The hub joins three separate blades to the shaft of an underwater survey vehicle.

Datum: the aft face of the support ring on the shaft.

- Shaft: 25 mm, its seat ending at 58.5. Key 8 × 7 × 40, centred at 30. Behind the seat an M16 nut clamps the hub through a 45 mm washer.
- Blades: plastic, 120° apart, centred at 32. Each has a round shank of 33.7 mm whose foot stands 22 mm from the axis, with a 6.4 mm hole through it, parallel to the shaft, at 34 mm. The blade proper starts at a radius of 46.3.
- A zinc ring, 48 × 82 mm, sits on the aft face, with three M5 screws on a 68 mm circle.
- Tail body ahead: 98 mm diameter, ending at −4.
- 60 N m peak, 400 N of thrust either way, 500 rpm, sea water.
- Build rate: 6 a year.

Separate blades let a broken one be replaced, so the hub has to grip three shanks. It is turned from 6061-T6 to 92 mm, just inside the blades' roots, then bored, milled and broached for the key, and hard anodised.

Each shank sits in a 34 mm flat-bottomed pocket, 24 deep. The 0.15 mm all round is for bedding in epoxy. An M6 screw parallel to the shaft passes through the shank into a thread at the hub's front, so a blade cannot pull out or twist even if the bond fails. Under each pocket 9.5 mm of metal remain to the bore.

The keyway lies midway between two pockets. At 60 N m its flank carries 60 / 0.0125 = 4.8 kN on 32 × 3 mm, or 50 MPa.

The hub is 60 long, 1.5 more than the shaft's seat, so the nut clamps it and not the shoulder. Three M5 threads between the blade screws hold the zinc. These threads and the face under the zinc are masked from the anodising, which insulates: the zinc protects the hub only through bare metal.

CAD program (CadQuery, mm):

```python
"""Propeller hub. z runs aft along the shaft; the brief's datum, the support ring's aft face, is at z = 432."""

import math
import cadquery as cq

SHAFT_D = 25
KEY = (8, 7, 40)
HUB_D = 92
HUB_Z = (432, 492)
PROP_Z = 464
BLADES = 3
SHANK_D, SHANK_R, SHANK_BOLT_R = 34, 22, 34
PITCH = {5: 0.8, 6: 1}
CLEAR = {6: 6.6}
HEAD = {6: 10}

BORE_R, HUB_R = SHAFT_D / 2, HUB_D / 2
CHAMFER = 1
TAPER = (4, 10)
TAPER_LENGTH = math.hypot(*TAPER)
BLADE_THREAD_Z = PROP_Z - SHANK_D / 2

# A turned outline (radius, length), anticlockwise, with its sharp outer corners chamfered.
PROPELLER_HUB = [
    (BORE_R, HUB_Z[0] + CHAMFER),
    (BORE_R + CHAMFER, HUB_Z[0]),
    (HUB_R - CHAMFER, HUB_Z[0]),
    (HUB_R, HUB_Z[0] + CHAMFER),
    (HUB_R, HUB_Z[1] - TAPER[1]),
    (
        HUB_R - TAPER[0] + CHAMFER * TAPER[0] / TAPER_LENGTH,
        HUB_Z[1] - CHAMFER * TAPER[1] / TAPER_LENGTH,
    ),
    (HUB_R - TAPER[0] - CHAMFER, HUB_Z[1]),
    (BORE_R + CHAMFER, HUB_Z[1]),
    (BORE_R, HUB_Z[1] - CHAMFER),
]

hub = cq.Workplane("XZ").polyline(PROPELLER_HUB).close().revolve(360, (0, 0), (0, 1))

# DIN 6885, for a key 8 x 7.
keyway = cq.Workplane("XY", origin=(0, 0, HUB_Z[0])).box(
    BORE_R + 3.3, KEY[0], HUB_Z[1] - HUB_Z[0], centered=(False, True, False)
)
hub = hub.cut(keyway)

# Blade shank sockets
socket = cq.Workplane("YZ", origin=(SHANK_R, 0, PROP_Z)).circle(SHANK_D / 2).extrude(HUB_R - SHANK_R + 1)
for k in range(BLADES):
    hub = hub.cut(socket.rotate((0, 0, 0), (0, 0, 1), 60 + 360 * k / BLADES))

fore = cq.Workplane("XY", origin=(0, 0, HUB_Z[0]))
aft = cq.Workplane("XY", origin=(0, 0, HUB_Z[1]))

# Blade bolts, M6: head and clearance from aft, thread from the fore face
hub = (
    hub.copyWorkplane(aft)
    .polarArray(SHANK_BOLT_R, 60, 360, BLADES)
    .cboreHole(CLEAR[6], HEAD[6] + 1, 7, HUB_Z[1] - PROP_Z)
)
hub = (
    hub.copyWorkplane(fore)
    .polarArray(SHANK_BOLT_R, 60, 360, BLADES)
    .circle(6 / 2)
    .cutBlind(BLADE_THREAD_Z - HUB_Z[0] + 1)
)

# Hub anode screws, M5: thread 10 deep, tap drill three pitches deeper
hub = (
    hub.copyWorkplane(aft)
    .polarArray(SHANK_BOLT_R, 0, 360, BLADES)
    .cboreHole(5 - PITCH[5], 5, 10, 10 + 3 * PITCH[5])
)

result = hub
```
